3,000 a year are needed of a small piece that locks an adjustable stop to a ring, by one M6 screw.

- Datum: the drive's axis, and the underside of the ring's lips. The piece lies below them, in a groove from radius 21.5 to 40.5 that is 7.2 mm deep.
- The lips leave a slot from radius 25.25 to 32.5. The outer lip has 90° notches underneath, 0.7 mm deep, every 3°, from radius 32.5 to 37.
- The screw stands at radius 28.9 and is tightened to 7 N m, a pull of about 6 kN.
- The stop above must not turn against the piece. It offers a seat 9.72 mm wide, centred on the screw, which begins 5.8 mm above the datum and is 1.8 mm deep. Below the seat, two tongues of the stop stand in the slot, also 9.72 mm apart, and reach down to 0.5 mm above the datum.
- A spring, 7.6 mm outside with 0.6 mm wire, pushes the piece down round the screw. Undone, it must drop 1.1 mm and free itself.
- Landings turn the stop with 30 N m.

Teeth, lugs and curved sides all point one way, so a press can form them together. At 3,000 a year that beats milling nine small teeth on each piece. I choose sintered steel; only the M6 hole is drilled and tapped afterwards.

The plate is a 29° piece of a ring, from radius 21.9 to 40, so it bridges the slot and bears on both lips. It is 6 mm thick: with the 1.1 mm drop it still fits the 7.2 mm groove.

Nine teeth at 3° pitch stand 0.5 mm high with 45° flanks. The notches are deeper, and 0.05 mm wider on each side, so the plate lies flat on the lips. 30 N m at radius 35 is about 860 N, and the same force tries to lift the teeth out; the outer lip's share of the screw's pull, over 2 kN, holds them in.

Two lugs beside the screw rise 7.1 mm through the slot and 1.3 mm into the stop's seat, with 0.06 mm of play on each side. The stop's friction on the lips, 0.15 of the screw's 6 kN at radius 28.9, carries about 26 of the 30 N m. The other 4 N m put about 140 N on one lug. Lug and tongue both bend, so it acts about 3 mm up and bends the lug's root with about 85 MPa. Without friction it would be 1,040 N and about 600 MPa, and on the tips alone twice that; either would overload the lug. So the screw must have its 7 N m, and the stop and the lips must be free of oil. The spring stands on their tips. They also stiffen the plate where the hole weakens it.

CAD program (CadQuery, mm):

```python
"""Clamp piece."""

from math import cos, radians, sin
import cadquery as cq


def polar(radius, angle):
    """A place at that angle from +y, toward +x."""
    return radius * sin(radians(angle)), radius * cos(radians(angle))


RING_BORE = 65
TOOTH_PITCH = 3
BOSS_D = 50.5
CLAMP_R = 28.9
CLAMP_IN, CLAMP_OUT, CLAMP_HALF_ANGLE, CLAMP_THICK = 21.9, 40, 14.5, 6
TOOTH_FROM, TOOTH_TO, TOOTH_HEIGHT, TOOTH_BASE, CLAMP_TEETH = 33.3, 36.8, 0.5, 1.3, 9
LUG_SPAN, LUG_GAP, LUG_BORE, LUG_HEIGHT, LUG_CLEAR = 9.6, 5.2, 6.4, 7.1, 0.1  # two lugs rise beside the screw and key the stop to the teeth


def clamp_body():
    a0, a1 = 90 + CLAMP_HALF_ANGLE, 90 - CLAMP_HALF_ANGLE
    return (
        cq.Workplane("XY")
        .moveTo(*polar(CLAMP_IN, a0))
        .lineTo(*polar(CLAMP_OUT, a0))
        .threePointArc((CLAMP_OUT, 0), polar(CLAMP_OUT, a1))
        .lineTo(*polar(CLAMP_IN, a1))
        .threePointArc((CLAMP_IN, 0), polar(CLAMP_IN, a0))
        .close()
        .extrude(CLAMP_THICK)
        .edges("|Z")
        .fillet(1)
    )


def clamp_lugs():
    ring = (
        cq.Workplane("XY")
        .circle(RING_BORE / 2 - LUG_CLEAR)
        .circle(BOSS_D / 2 + LUG_CLEAR)
        .extrude(-LUG_HEIGHT)
    )
    screw = cq.Workplane("XY").center(CLAMP_R, 0).circle(LUG_BORE / 2).extrude(-LUG_HEIGHT)
    y = (LUG_SPAN + LUG_GAP) / 4
    return (
        cq.Workplane("XY")
        .pushPoints([(CLAMP_OUT / 2, -y), (CLAMP_OUT / 2, y)])
        .rect(CLAMP_OUT, (LUG_SPAN - LUG_GAP) / 2)
        .extrude(-LUG_HEIGHT)
        .intersect(ring)
        .cut(screw)
        .edges("|Z")
        .fillet(0.5)
    )


def clamp_blank():
    """The clamp piece before its hole: it lies along +x from the drive's axis, its toothed face at z = 0 on the lips' underside; +z points down, away from the stop."""
    clamp = clamp_body().union(clamp_lugs())
    length = TOOTH_TO - TOOTH_FROM
    tooth = (
        cq.Workplane("XY", origin=((TOOTH_FROM + TOOTH_TO) / 2, 0, 0))
        .rect(length, TOOTH_BASE)
        .workplane(offset=-TOOTH_HEIGHT)
        .rect(length - 2 * TOOTH_HEIGHT, TOOTH_BASE - 2 * TOOTH_HEIGHT)
        .loft(ruled=True)
    )
    for i in range(CLAMP_TEETH):
        angle = TOOTH_PITCH * (i - (CLAMP_TEETH - 1) / 2)
        clamp = clamp.union(tooth.rotate((0, 0, 0), (0, 0, 1), angle))
    return clamp


result = (
    clamp_blank()
    .faces(">Z")
    .workplane(origin=(CLAMP_R, 0, 0))
    .hole(6)  # M6
)
```
